This wall parts a column of three meter sockets from the breakers on its left, in an outdoor cabinet built 3,000 times a year. With x from the cabinet's left side, y from the covers' face and z from the bottom, it faces the column at x 216.5, between a rain gutter's back at y 17.5 and the cabinet's back at y 192.5 (M6 studs at x 187, z 222 and 858); trays with M5 screws at y 50/150, z 204.5/902.3 and y 30/50, z 445.1/673.7 close the column from z 193 to 911, beyond which tenants' cables cross. Live straps 22 mm high pass at y 83–86 and 108–111, z 297.5, 526.1 and 754.7, in insulators screwed 33 mm above and below, and need 12.7 mm to earthed metal; the earthed neutral bus passes at y 187.5–192.5, z 320–360. Each meter's push puts 222.5 N on the wall, 24 mm out, through a bracket spot welded to its column side at y 41–64. The breakers' rail is spot welded to the wall's left side at y 63–77.

Tenants' cables have to cross above and below the meters, so the wall is only 720 mm high and ends 1 mm beyond the column's trays.

It is 1.5 mm galvanised steel, punched on a turret, bent, spot welded to its brackets, the gutter and the breakers' rail, and then powder coated; at 3,000 a year a die isn't needed. Both long edges are flanged to the left. The front flange backs the gutter, the rear one takes the earth studs, and together they stiffen the sheet against the meters' push. Powder would insulate the wall from its earth, so the rear flange is masked round both stud holes, front and back. That push bends it with 222.5 x 24 = 5,340 N mm at each bracket, which remains to be tested.

Three windows, 58 x 50 mm, let the live straps through. They leave 15 mm beside the straps and 14 mm above and below, more than the 12.7 mm asked. The insulators' screws go into tapped collars that stand away from the column, so their flanges lie flat.

A notch at the rear gives the neutral bus 3 mm of room; that is enough, as both are earthed.

CAD program (build123d, mm):

```python
"""Left barrier. Short, so that tenant cables cross above and below the meters.

x = 0 lies 210 from the cabinet's left side; y and z are the cabinet's.
It is drawn with its flanges toward +X, and mirrored at the end.
"""

from itertools import pairwise
from build123d import *

SIDES = (-1, 1)
DEPTH = 194
SHEET = 1.5  # 16 gauge; inside bend radii are one thickness
BACK_Y = DEPTH - SHEET
CLEAR = {4: 4.5, 5: 5.5, 6: 6.6, 8: 9, 10: 10.5}
COLLAR = 1.4  # height of extruded, tapped holes: 3.6 turns of M5, which bear 1.9 kN
METER_PITCH, METER_LOW, METER_SILL = 228.6, 314, 121  # sill: from a meter's centre down to its cover's edge
METER_Z = [METER_LOW + k * METER_PITCH for k in range(3)]
COLUMN_FOOT = METER_LOW - METER_SILL
COLUMN_HEAD = COLUMN_FOOT + len(METER_Z) * METER_PITCH
GUTTER_IN = 6.5
GUTTER_OUT = 14
GUTTER_Y = 17.5
BARRIER_FOOT = 30
BARRIER_SCREW = 23
BARRIER_HOLE = 7
LEFT_STUD_Z = (222, 858)
END_RIM = 20
END_SCREW_Y = (50, 150)
END_SCREW_H = 11.5
END_Z = (COLUMN_FOOT, COLUMN_HEAD + 12)
DIVIDER_Z = [END_Z[1] - k * METER_PITCH for k in (2, 1)]
DIVIDER_SCREW_Y = (30, 50)
END_SCREW_AT = [(y, z + END_SCREW_H) for y in END_SCREW_Y for z in END_Z]
DIVIDER_SCREW_AT = [(y, z + END_SCREW_H) for y in DIVIDER_SCREW_Y for z in DIVIDER_Z]
LEFT_BARRIER_Z = (COLUMN_FOOT - 1, END_Z[1] + END_RIM + 1)
NEUTRAL_GAP = 3  # where the neutral bus passes under a barrier
BAR = 3  # jaw plates and straps
LOAD_STUD_Y = -16.5
BUS_W = 40
BUS_T = 5
BUS_N_Z = 340
LOAD_STRAP_Y = (83, 108)
PASS_Y = sum(LOAD_STRAP_Y) / 2 + BAR / 2  # window in the left barrier
PASS_L = 58
PASS_H = 50
PASS_SCREW = 33
CUT = Mode.SUBTRACT


def bent(*points, t=SHEET, r=None):
    """Section of bent sheet: one face follows the points, the metal lies to their left."""
    r = r or t
    near = [Vector(p) for p in points]
    ways = [(b - a).normalized() for a, b in pairwise(near)]
    lefts = [Vector(-w.Y, w.X) for w in ways]
    far = [p + (a + b) * (t / (1 + a.dot(b))) for p, a, b in zip(near, [lefts[0], *lefts], [*lefts, lefts[-1]])]
    with BuildSketch() as section:
        Polygon(*near, *reversed(far), align=None)
        for k, (a, b) in enumerate(pairwise(ways), 1):
            outer, inner = (near[k], far[k]) if a.cross(b).Z > 0 else (far[k], near[k])
            fillet(section.vertices().sort_by_distance(outer)[0], r + t)
            fillet(section.vertices().sort_by_distance(inner)[0], r)
    return section.sketch


def field(x0, x1, y0, y1, r=0):
    """A rectangle by its edges."""
    with BuildSketch() as shape:
        with Locations(((x0 + x1) / 2, (y0 + y1) / 2)):
            Rectangle(abs(x1 - x0), abs(y1 - y0))
        if r:
            fillet(shape.vertices(), r)
    return shape.sketch


def pads(spots, w, h, r=0):
    """Rectangles about their middles."""
    with BuildSketch() as shape:
        with Locations(*spots):
            Rectangle(w, h)
        if r:
            fillet(shape.vertices(), r)
    return shape.sketch


def discs(spots, d):
    with BuildSketch() as shape:
        with Locations(*spots):
            Circle(d / 2)
    return shape.sketch


def along_x(sketch, x0, x1, mode=Mode.ADD):
    """Extrudes a sketch drawn in (y, z)."""
    extrude(Plane.YZ.offset(x0) * sketch, amount=x1 - x0, dir=(1, 0, 0), mode=mode)


def along_y(sketch, y0, y1, mode=Mode.ADD):
    """Extrudes a sketch drawn in (x, z)."""
    extrude(Plane.XZ.offset(-y0) * sketch, amount=y1 - y0, dir=(0, 1, 0), mode=mode)


def along_z(sketch, z0, z1, mode=Mode.ADD, draft=0):
    """Extrudes a sketch drawn in (x, y); with draft it narrows from z0 to z1."""
    faces = [face if z1 > z0 else -face for face in (Plane.XY.offset(z0) * sketch).faces()]
    extrude(faces, amount=abs(z1 - z0), taper=draft, mode=mode)


def collars(along, spots, d, face, far, height=COLLAR):
    """Extruded, tapped holes: the screw enters at face, the collar stands on the far side of the sheet."""
    end = far + (height if far > face else -height)
    along(discs(spots, d + abs(far - face)), far, end)
    along(discs(spots, d), face, end, CUT)


def barrier_section():
    return bent((BARRIER_FOOT, BACK_Y), (-GUTTER_IN, BACK_Y), (-GUTTER_IN, GUTTER_Y), (GUTTER_OUT, GUTTER_Y))


def barrier_holes(levels):
    along_y(discs([(BARRIER_SCREW, z) for z in levels], BARRIER_HOLE), BACK_Y - SHEET, BACK_Y, CUT)
    along_x(discs(END_SCREW_AT + DIVIDER_SCREW_AT, CLEAR[5]), -GUTTER_IN, SHEET - GUTTER_IN, CUT)


def neutral_notch():
    return field(BACK_Y - BUS_T - NEUTRAL_GAP, BACK_Y, BUS_N_Z - BUS_W / 2 - NEUTRAL_GAP, BUS_N_Z + BUS_W / 2 + NEUTRAL_GAP)


passes = [(PASS_Y, z + LOAD_STUD_Y) for z in METER_Z]
with BuildPart() as barrier:
    along_z(barrier_section(), *LEFT_BARRIER_Z)
    barrier_holes(LEFT_STUD_Z)
    along_x(neutral_notch(), -GUTTER_IN, BARRIER_FOOT, CUT)
    along_x(pads(passes, PASS_L, PASS_H), -GUTTER_IN, SHEET - GUTTER_IN, CUT)
    collars(along_x, [(y, z + j * PASS_SCREW) for y, z in passes for j in SIDES], 5, -GUTTER_IN, SHEET - GUTTER_IN)
    mirror(about=Plane.YZ, mode=Mode.REPLACE)

result = barrier.part
```
